A lifelike eye for a talking head looks sideways by 30° each way. All sizes are in mm from its centre.

1. An eyelid sweeps over it with an inner radius of 15.3.
2. It turns on an upright 3 mm pin, which reaches from 12.5 below to 7.5 above and must come out for repair.
3. An arm 5 wide holds the pin. It enters from behind, between 5.2 and 0.2 below the centre, and ends in a 6.2 boss round the pin.
4. A bar turns the eye by a 3 mm shoulder screw with an M2 thread, 12 behind the centre. The bar's underside is 3.2 above the centre.
5. A coloured disc, 12.6 across and 1.4 thick, sits in front, with a clear cap on it that completes the ball.
6. The white must look smooth from close by, indoors.

Each head has two, so 200 a year.

Visitors look at this surface from close by, so it is printed in resin, which comes out smoother than sintered powder. The ball has a radius of 15 mm and clears the lid by 0.3. Its back is cut flat 7 mm behind the centre, and the print's supports stand there, out of sight.

A wedge-shaped room opens by 33° on each side, so the ball turns 30° without touching the arm. It is 5.4 mm high and leaves 0.2 above and below the arm. The pin's bore is reamed to 3.05 mm through both halves in line. It runs right through, so a punch from above drives the pin out.

The front pocket is 12.7 mm wide, with its floor 11.6 mm from the centre. A tail 3 mm thick takes a bonded M2 insert, since this resin doesn't melt round a hot one.

CAD program (CadQuery, mm):

```python
"""Eyeball."""

import cadquery as cq

EYE_R = 15
PIN_BORE = 3.05

CRADLE_UNDER = -5.2
EYE_BACK = 7
EYE_TAIL = 12
TAIL_T = 3
TAIL_R = 3.2
BONDED_INSERT = 3.05  # resin takes no heat-set insert
IRIS_D = 12.6
IRIS_FLOOR = 11.6

back = cq.Workplane("XY", origin=(0, EYE_BACK, 0)).box(40, 13, 40, centered=(True, False, True))

tail = (
    cq.Workplane("XY")
    .moveTo(-TAIL_R, 5)
    .lineTo(TAIL_R, 5)
    .lineTo(TAIL_R, EYE_TAIL)
    .threePointArc((0, EYE_TAIL + TAIL_R), (-TAIL_R, EYE_TAIL))
    .close()
    .extrude(TAIL_T)
)

# room for the arm and its boss
arm_room = (
    cq.Workplane("XY")
    .polyline([(2.6, -1.6), (9.6, 9), (-9.6, 9), (-2.6, -1.6)])
    .close()
    .extrude(CRADLE_UNDER - 0.2)
)
boss_room = cq.Workplane("XY").circle(7 / 2).extrude(CRADLE_UNDER - 0.2)

iris = cq.Workplane("XZ", origin=(0, -IRIS_FLOOR, 0)).circle((IRIS_D + 0.1) / 2).extrude(5)
pin_bore = cq.Workplane("XY").circle(PIN_BORE / 2).extrude(20, both=True)
tail_bore = cq.Workplane("XY", origin=(0, EYE_TAIL, 0)).circle(BONDED_INSERT / 2).extrude(TAIL_T)

result = (
    cq.Workplane("XY")
    .sphere(EYE_R, direct=(0, 1, 0))
    .cut(back)
    .union(tail)
    .cut(arm_room.union(boss_room))
    .cut(iris)
    .cut(pin_bore)
    .cut(tail_bore)
)
```
